Needed: the turning part of a pump that moves 1 l/min of water and glycol against about 0.13 bar, at up to 3,300 rpm, anticlockwise from above. With the pump's floor as z 0, liquid rises through a 14 mm hole round a fixed 8 mm hub that stands 1.5 mm high; the casing's radius grows from 17 to 20 mm, and its roof is at z 6.3. Above that is a can of 17.2 mm bore, in which the part carries a ring magnet, 16 mm outside, 9 mm bore and 8 mm high, from z 10.1, with a drive slot 2.2 mm wide and 1.7 mm deep in its lower face. It runs on a graphite bush, 6 x 17 mm, from z 1.8, and can float up by 0.5 mm.

At 32 mm across, the rim moves at 5.5 m/s at full speed. Half of density times speed squared is then 0.16 bar, a reasonable start for 0.13 bar, and the casing's tongue is still 1 mm away.

The part is moulded in PPS-GF40 round the bush, whose two ring grooves fill with plastic and hold it. Five swept-back vanes, 3.5 mm high and 1.2 mm thick, hang open under a 1.5 mm disc. Without a lower shroud they pull straight out of the mould. They run 0.5 mm above the floor, and the disc stays 0.3 mm under the roof even when the rotor floats up.

An 11 mm collar seats the magnet, and an 8.8 mm hub leaves 0.1 mm for glue. A 2 x 1.5 mm key takes the torque, so the glue doesn't carry it alone. Five 1.2 mm holes through the disc let pressure behind it bleed towards the eye.

The part in FreeCAD (millimetres):

```python
"""Impeller. Turns anticlockwise seen from above; the open vanes face the pump's floor.

Here z 0 is at the vanes' lower edges, 0.5 mm above that floor.
"""

from math import asin, atan2, cos, degrees, radians, sin, tan

import FreeCAD as App
import Part
from FreeCAD import Vector

DRAFT = 1
ROOT_R = 0.8
PLATE_T = 5
FIN_H = 3.5
PAD_T = 3
PAD_SQUEEZE = 0.7
PAD_Z = FIN_H - PLATE_T
WALL = 2
PARTITION_T = 3
BEAD_H = 1.9
EYE_D = 14
SPIDER_H = 4
PARTITION_Z = PAD_Z + PAD_T - PAD_SQUEEZE + BEAD_H
CEILING = PARTITION_Z + PARTITION_T
IMPELLER_D, DISC_T, VANES, VANE_H, VANE_T, VANE_SWEEP, VANE_R = 32, 1.5, 5, 3.5, 1.2, 65, 11
VANE_GAP, BALANCE_D, BALANCE_R = 0.5, 1.2, 7.6
VOLUTE_H = 6.3
THRUST_T = 0.8
BUSH_D = 6
BUSH_L = 17
ANCHOR_W = 1.2
ANCHOR_DEPTH = 0.3
BUSH_ANCHORS = [4.5, 12]
MAGNET_BORE = 9
MAGNET_H = 8
COLLAR_D = 11
GLUE_LINE = 0.1
KEY_W = 2
KEY_H = 1.5
STATOR_H = 11
COIL_GAP = 0.3
THRUST_Z = PARTITION_Z + SPIDER_H
BUSH_Z = THRUST_Z + THRUST_T
IMPELLER_Z = CEILING + VANE_GAP
ROOF = CEILING + VOLUTE_H
DECK = ROOF + WALL
STATOR_Z = DECK + COIL_GAP
MAGNET_Z = STATOR_Z + (STATOR_H - MAGNET_H) / 2

ORIGIN, Z_AXIS = Vector(0, 0, 0), Vector(0, 0, 1)


def polar(radius, angle):
    return radius * cos(radians(angle)), radius * sin(radians(angle))


def anchored_rod(diameter, length, anchors):
    """The outside of an insert, with the ring grooves that hold it in the moulding."""
    rod = Part.makeCylinder(diameter / 2, length)
    for z in anchors:
        base = Vector(0, 0, z - ANCHOR_W / 2)
        groove = Part.makeCylinder(diameter / 2 + ANCHOR_DEPTH, ANCHOR_W, base).cut(
            Part.makeCylinder(diameter / 2 - ANCHOR_DEPTH, ANCHOR_W, base)
        )
        rod = rod.cut(groove)
    return rod


disc_top, seat, hub = VANE_H + DISC_T, MAGNET_Z - IMPELLER_Z, MAGNET_BORE / 2 - GLUE_LINE
profile = [
    (0, VANE_H), (IMPELLER_D / 2, VANE_H), (IMPELLER_D / 2, disc_top), (COLLAR_D / 2 + 0.1, disc_top),
    (COLLAR_D / 2, seat), (hub, seat), (hub, seat + MAGNET_H), (0, seat + MAGNET_H), (0, VANE_H),
]
impeller = Part.Face(Part.makePolygon([Vector(r, 0, z) for r, z in profile])).revolve(ORIGIN, Z_AXIS, 360)

# root of the collar
root = [
    e for e in impeller.Edges
    if isinstance(e.Curve, Part.Circle) and abs(e.Curve.Radius - (COLLAR_D / 2 + 0.1)) < 1e-4
]
impeller = impeller.makeFillet(ROOT_R, root)

# key that takes the magnet's torque
key_l = COLLAR_D - 0.4
key = Part.makeBox(key_l, KEY_W, KEY_H, Vector(-key_l / 2, -KEY_W / 2, seat))
bush = anchored_rod(BUSH_D, BUSH_L, BUSH_ANCHORS).translated(Vector(0, 0, BUSH_Z - IMPELLER_Z))
impeller = impeller.fuse(key).cut(bush)

# centre line of the vane: an arc that bulges away from the shaft
start = Vector(EYE_D / 2, 0, 0)
end = Vector(*polar(IMPELLER_D / 2 - VANE_T * 0.6, -VANE_SWEEP), 0)
chord = end - start
half_angle = asin(chord.Length / 2 / VANE_R)
bulge = Vector(-chord.y, chord.x, 0).normalize()
centre = (start + end) * 0.5 - bulge * (VANE_R * cos(half_angle))
arc_angle = 2 * degrees(half_angle)
start_angle = degrees(atan2(start.y - centre.y, start.x - centre.x))

# the vane around its arc's centre, thinner at the lower edge, with round ends
top_r = VANE_T / 2
low_r = top_r - VANE_H * tan(radians(DRAFT))
section = Part.Face(Part.makePolygon([
    Vector(VANE_R - low_r, 0, 0),
    Vector(VANE_R + low_r, 0, 0),
    Vector(VANE_R + top_r, 0, VANE_H),
    Vector(VANE_R - top_r, 0, VANE_H),
    Vector(VANE_R - low_r, 0, 0),
]))
blade = section.revolve(ORIGIN, Vector(0, 0, -1), arc_angle)
tip = Vector(VANE_R, 0, 0)
inner_end = Part.makeCone(low_r, top_r, VANE_H, tip, Z_AXIS, 180)
outer_end = inner_end.rotated(tip, Z_AXIS, 180).rotated(ORIGIN, Z_AXIS, -arc_angle)
vane = blade.multiFuse([inner_end, outer_end]).removeSplitter()
vane = vane.rotated(ORIGIN, Z_AXIS, start_angle).translated(centre)

impeller = impeller.multiFuse([vane.rotated(ORIGIN, Z_AXIS, i * 360 / VANES) for i in range(VANES)])

for i in range(VANES):
    x, y = polar(BALANCE_R, (180 + i * 360) / VANES)
    impeller = impeller.cut(Part.makeCylinder(BALANCE_D / 2, disc_top, Vector(x, y, 0)))

result = impeller.removeSplitter()
Part.show(result)
```
